- Drives the output gear of a micro steering servo, so its small teeth see the highest tooth force in the train.
- Datum: underside of the input teeth, z = 0. A gear lies just below at z = -0.05; the ceiling is at z = 6.85.
- Axle: fixed steel pin, 1.0 mm.
- Driver: 11 teeth, module 0.28, 3.8 mm over the tips, z = -0.45 to 2.4.
- Output gear: 28 teeth, module 0.32, 9.5 mm over the tips, z = 2.45 to 6.65.
- Both lie on one axis, 6.0 mm away; pressure angle 20°. Steps: 2.91 and 3.11 to 1.
- Above z = 3.3 the room narrows to 4.1 mm across.
- At stall: 45 N mm, some thousands of times. 281 rpm, greased.
- 200,000 a year.

At a pitch radius of 1.46 mm, 45 N mm makes 31 N on the pinion, before friction takes its share. Coarse teeth and a long face spread it. Nine teeth of module 0.32 give the 3.11 step and stay within 3.75 mm, inside the narrow room. They run the full height of the output gear.

I mould the part in acetal, wheel and pinion together. My estimate for the roots is 55 to 75 MPa against a yield near 65, so the stalls must be tested. A positive shift thickens the pinion's teeth, and 0.64 mm is left between their roots and the 1.05 mm bore.

The 32-tooth wheel has a 2.0 mm face. A ring pocket cores it to a 0.9 mm web, which keeps the section more even as it cools. The whole gear is 6.75 mm high, 0.1 mm short of the ceiling. Its gate lies in a dimple underneath.

The part in CadQuery (millimetres):

```python
"""Third gear."""

from math import acos, cos, hypot, pi, radians, sin, sqrt, tan
import cadquery as cq

LEAD_IN = 0.3
SHORT_LEAD = 0.2
DECK_TOP = -1.0
LOBE_CEILING = 9.0
IDLER_CENTRES = 6.0
MOTOR_CENTRES = 5.6


class Mesh:
    def __init__(self, module, pinion, wheel, centres, face, shift, pinion_d, wheel_d):
        self.module, self.pinion, self.wheel, self.centres = module, pinion, wheel, centres
        self.face, self.shift, self.pinion_d, self.wheel_d = face, shift, pinion_d, wheel_d


SWELL = 0.04  # the first mesh is nylon, and is cut for centres so much closer than its axles: it grows into them in room air
MESHES = [Mesh(0.2, 9, 47, MOTOR_CENTRES - SWELL, 0.8, 0.5, 2.36, 9.52), Mesh(0.2, 11, 49, IDLER_CENTRES, 1.2, 0.45, 2.76, 10.0),
          Mesh(0.28, 11, 32, IDLER_CENTRES, 2.0, 0.3, 3.8, 9.25), Mesh(0.32, 9, 28, IDLER_CENTRES, 4.2, 0.45, 3.75, 9.5)]
PRESSURE_ANGLE = 20
BACKLASH, TIP_ROOM = 0.1, 0.25  # in modules
RUN_PLAY = 0.05  # on the diameter of each gear's bore and of the axles' guides; these core pins hold 0.02
TOP_PLAY = 0.1
DECK_GAP, WHEEL_GAP = 0.25, 0.45  # the pinions space the wheels; end play and tilt leave 0.1 of that gap
GEAR_1_Z = DECK_TOP + DECK_GAP
GEAR_2_Z = GEAR_1_Z + MESHES[0].face + WHEEL_GAP
GEAR_3_Z = GEAR_2_Z + MESHES[1].face + WHEEL_GAP
HUB_D, RIM_W, WEB = 5.0, 0.7, 0.9
GATE_X, GATE_DIMPLE_D, GATE_DIMPLE_H = 2.3, 1.2, 0.25  # the gate's scar lies below the wheel's face
PIN_D = 1.0


def polar(r, angle):
    return r * cos(angle), r * sin(angle)


def ring_pocket(inner_d, outer_d, depth):
    """Cores out a wheel between hub and rim: open at z = 0, with a rounded floor below it."""
    return (
        cq.Workplane("XY")
        .circle(outer_d / 2)
        .circle(inner_d / 2)
        .extrude(-depth)
        .faces("<Z")
        .edges()
        .fillet(min(LEAD_IN, 0.8 * depth))
    )


def involute(angle):
    return tan(angle) - angle


def radii(mesh, wheel):
    """Root and tip radius of a mesh's wheel or pinion."""
    own, mate = (mesh.wheel_d, mesh.pinion_d) if wheel else (mesh.pinion_d, mesh.wheel_d)
    return mesh.centres - mate / 2 - TIP_ROOM * mesh.module, own / 2


def toothing(mesh, wheel, toward):
    """Involute teeth with fully rounded roots. A pinion points a tooth, and a wheel a gap, at its mate, which lies at the angle toward."""
    teeth, mate_teeth = (mesh.wheel, mesh.pinion) if wheel else (mesh.pinion, mesh.wheel)
    root, tip = radii(mesh, wheel)
    pressure = radians(PRESSURE_ANGLE)
    base, mate_base = (mesh.module * z / 2 * cos(pressure) for z in (teeth, mate_teeth))
    working = acos((base + mate_base) / mesh.centres)
    both_shifts = (involute(working) - involute(pressure)) * (teeth + mate_teeth) / 2 / tan(pressure)
    thickness = pi / 2 + 2 * (both_shifts - mesh.shift if wheel else mesh.shift) * tan(pressure) - BACKLASH / 2
    half = lambda r: thickness / teeth + involute(pressure) - involute(acos(min(base / r, 1)))
    foot = hypot(base, max(mesh.centres * sin(working) - sqrt(radii(mesh, not wheel)[1] ** 2 - mate_base ** 2), 0))  # the mate's tip touches no lower
    lean = acos(base / foot)
    flank = [foot + (tip - foot) * f for f in (0, 0.15, 0.4, 0.7, 1)]
    step = 2 * pi / teeth
    first = radians(toward) + 0.5 * wheel * step
    outline = cq.Workplane("XY").moveTo(*polar(foot, first - half(foot)))
    for k in range(teeth):
        middle = first + k * step
        start, end = middle + half(foot), middle + step - half(foot)
        outline = (
            outline
            .spline([polar(r, middle - half(r)) for r in flank[1:]], includeCurrent=True)
            .threePointArc(polar(tip, middle), polar(tip, middle + half(tip)))
            .spline([polar(r, middle + half(r)) for r in flank[-2::-1]], includeCurrent=True)
            .spline(
                [polar(root, middle + step / 2), polar(foot, end)],
                tangents=[polar(-1, start - lean), polar(1, end + lean)],
                includeCurrent=True,
            )
        )
    return outline.close()


stage = 2
height = LOBE_CEILING - TOP_PLAY - GEAR_3_Z
axle = PIN_D
wheel_toward = 180
pinion_toward = 180

face = MESHES[stage].face
bore = axle + RUN_PLAY

pocket = ring_pocket(HUB_D, 2 * (radii(MESHES[stage], True)[0] - RIM_W), face - WEB)
pinion = toothing(MESHES[stage + 1], False, pinion_toward).extrude(height - face)
lead = cq.Solid.makeCone(bore / 2 + SHORT_LEAD, bore / 2, SHORT_LEAD)
dimple = cq.Solid.makeCone(GATE_DIMPLE_D / 2, GATE_DIMPLE_D / 2 - GATE_DIMPLE_H, GATE_DIMPLE_H, pnt=cq.Vector(GATE_X, 0, 0))

result = (
    toothing(MESHES[stage], True, wheel_toward)
    .extrude(face)
    .cut(pocket.translate((0, 0, face)))
    .union(pinion.translate((0, 0, face)))
    .cut(cq.Workplane("XY").circle(bore / 2).extrude(height))
    .cut(cq.Workplane(obj=lead))
    .cut(cq.Workplane(obj=dimple))
)
```
